Under the tail of a robotic mower a battery bay opens downward. Its owner opens it to change the pack, then it must be watertight again. Datum: the centre of the bay's mouth, on its flat face, 55 mm above the ground.
- Mouth 154 × 45.8 mm, corner radius 6; the longer side lies across the mower.
- Six M4 threads, 8 mm deep, flush with the face, at x = −66, 0 and 66, y = ±33.
- Foam gasket: 176 × 80 mm outside, 2 mm thick, to be held at 1.3 mm, with 7.7 mm holes at the screws.
- The pack hangs on its own strap, whose screw heads end 2.4 mm above the face.
- Keep 38 mm of ground clearance. The underside rubs over humps, fore and aft.
- Wet grass, stones, hose jets.
- The blades turn ahead of the bay. Ribs under the hatch must narrow the way to them for toes.

The pack hangs on its strap, so this is a cover and not a shelf. Glass-filled polypropylene is stiff, stands wet grass and moulds in a straight pull.

The plate matches the gasket at 176 × 80 mm and is 3 mm thick. Six collars, 7.5 mm across, rise 1.3 mm to the bay's face. The screws clamp these and not the foam, so the squeeze stays right after every battery change. An M4 × 12 screw passes 4.3 mm of plastic and has 7.7 mm left for the thread.

A thin spigot reaches 2 mm into the mouth. It centres the hatch while the owner, working from below, starts the screws.

Four ribs stand 9 mm below the plate, which leaves toes less room on their way to the blades. They run fore and aft, to slide over humps, and end about 42 mm above the ground. Upright ends would be steps 9 mm high, which catch on a hump in either direction, so both ends of each rib slope up to the plate over 16 mm, at 30°. Between the slopes, 42 mm of each rib keep the full depth against toes.

The part in CadQuery (millimetres):

```python
"""Battery hatch: x across, y to the rear, z up from the ground; the centre of the bay's mouth lies at (0, 52, 55)."""

import math
import cadquery as cq

WALL = 3  # mouldings
DRAFT = 1
FINE_DRAFT = 0.6  # ribs, bosses and bores
M4_CLEAR = 4.5
SUMP_Z = 55
BAY_Y = 52
BAY = (154, 45.8, 6)
HATCH, HATCH_SCREWS = (176, 80, 10), tuple((x, BAY_Y + dy) for x in (-66, 0, 66) for dy in (-33, 33))
HATCH_RIBS = (-46, -23, 23, 46)
HATCH_COLLAR = 7.5
FOAM_GAP = 1.3


def lean(height, angle=DRAFT):
    return abs(height) * math.tan(math.radians(angle))


def oblong(w, l, r, z, inset=0.0):
    """A rounded rectangle about the bay's centre at height z, moved inward by inset."""
    profile = cq.Sketch().rect(w - 2 * inset, l - 2 * inset).vertices().fillet(r - inset)
    return cq.Workplane("XY", origin=(0, BAY_Y, z)).placeSketch(profile)


top = SUMP_Z - FOAM_GAP
root, tip = top - 1, top - 12
hatch = oblong(*HATCH, top).extrude(-WALL, taper=DRAFT)

# the ribs' ends rise at 30 degrees, to slide over humps
half = HATCH[1] / 2
toe = half - lean(root - tip, 60)
slopes = (
    cq.Workplane("YZ", origin=(0, BAY_Y, 0))
    .polyline([(-half, root), (-toe, tip), (toe, tip), (half, root)])
    .close()
    .extrude(HATCH[0] / 2, both=True)
)
ribs = (
    cq.Workplane("XY", origin=(0, BAY_Y, root))
    .pushPoints([(x, 0) for x in HATCH_RIBS])
    .rect(2 + 2 * lean(root - tip, FINE_DRAFT), HATCH[1] - 6)
    .extrude(tip - root, taper=FINE_DRAFT)
    .intersect(slopes)
)
hatch = hatch.union(ribs)  # keep toes from the blades

spigot = (
    oblong(*BAY, top - 1, 0.5)
    .extrude(SUMP_Z + 2 - (top - 1), taper=3)
    .cut(oblong(*BAY, top - 2, 2.5).extrude(SUMP_Z + 3 - (top - 2), taper=-3))
)
hatch = hatch.union(spigot)

# the screws clamp these, not the foam
collars = (
    cq.Workplane("XY", origin=(0, 0, top - 1))
    .pushPoints(HATCH_SCREWS)
    .circle(HATCH_COLLAR / 2 + lean(SUMP_Z - (top - 1), FINE_DRAFT))
    .extrude(SUMP_Z - (top - 1), taper=FINE_DRAFT)
)
hatch = (
    hatch.union(collars)
    .copyWorkplane(cq.Workplane("XY", origin=(0, 0, SUMP_Z)))
    .pushPoints(HATCH_SCREWS)
    .hole(M4_CLEAR)
)

result = hatch
```
